Trowel blades on a floor finishing machine are thin and hard, and they wear out. Each needs a stiff back by which it is fixed under a rotor arm and replaced together with it.

Datum: the blade's middle, along its length.

- Blade: wear steel of 450 HB, 2.28 mm thick and 120 wide, in two lengths of 210 and 235 mm. It must keep its hardness, and its underside must stay smooth.
- Arm: a hexagon bar, 20.6 mm across flats, lying along the blade and ending 47 mm outward of the datum.
- Arm screws: three M8 from above, at 0 and ±35 mm, reaching 9.4 mm below the arm.
- Worst load: 1.45 kN upward at the tip of the longer blade, 117.5 mm out.
- Constant wet slurry.
- 1600 a year, one kind for both blades.

Welding would soften a 450 HB blade, so the bar is riveted on, with the rivets ground flush. S235 flat stock of 19 x 12.7 mm needs only sawing, drilling, countersinking and tapping. The thickness takes the 9.4 mm of M8 thread without the screw reaching the blade.

At 195 mm it backs the shorter blade to within 7.5 mm of its ends and serves the longer one too. Under 1.45 kN at the tip, the bar carries 102 N m at the arm's end: 102 000 / 512 = 200 MPa. At the rivet hole 69 mm out, with its countersink, it is about 210 MPa. Yield is 235, so the margin is thin, and it needs the outer screw tight, to hold the bar flat on the arm.

A tip load tries to prise the blade off the bar's end. Of the six 6.1 mm rivet holes, a pair therefore sits near each end, at 69 and 87 mm, and the last two lie between the screws.

The model, in FreeCAD:

```python
"""Blade bar. Backs the blade nearly from end to end."""

import FreeCAD as App
import Part
from FreeCAD import Vector

BAR_L = 195
BAR_PITCH = 35
BLADE_RIVETS = [s * y for y in (BAR_PITCH / 2, 69, 87) for s in (-1, 1)]  # a pair at each end, where a leaning rotor prises the blade off its bar
BLADE_RIVET_HOLE, BLADE_RIVET_HEAD = 6.1, 9.1
BAR_W = 19.05
BAR_H = 12.7
DOWN = Vector(0, 0, -1)


def drill(at, way, d, depth, sink):
    """The room that a drill takes from a point on, with a 90 degree countersink."""
    sink_depth = (sink - d) / 2
    mouth = Part.makeCone(sink / 2, d / 2, sink_depth, at, way)
    core = Part.makeCylinder(d / 2, depth - sink_depth, at + way * sink_depth, way)
    return mouth.fuse(core)


bar = Part.makeBox(BAR_W, BAR_L, BAR_H, Vector(-BAR_W / 2, -BAR_L / 2, 0))
holes = [Part.makeCylinder(4, BAR_H, Vector(0, y, 0)) for y in (-BAR_PITCH, 0, BAR_PITCH)]
holes += [drill(Vector(0, at, BAR_H), DOWN, BLADE_RIVET_HOLE, BAR_H, BLADE_RIVET_HEAD) for at in BLADE_RIVETS]
bar = bar.cut(holes).removeSplitter()

result = bar
Part.show(result)
```
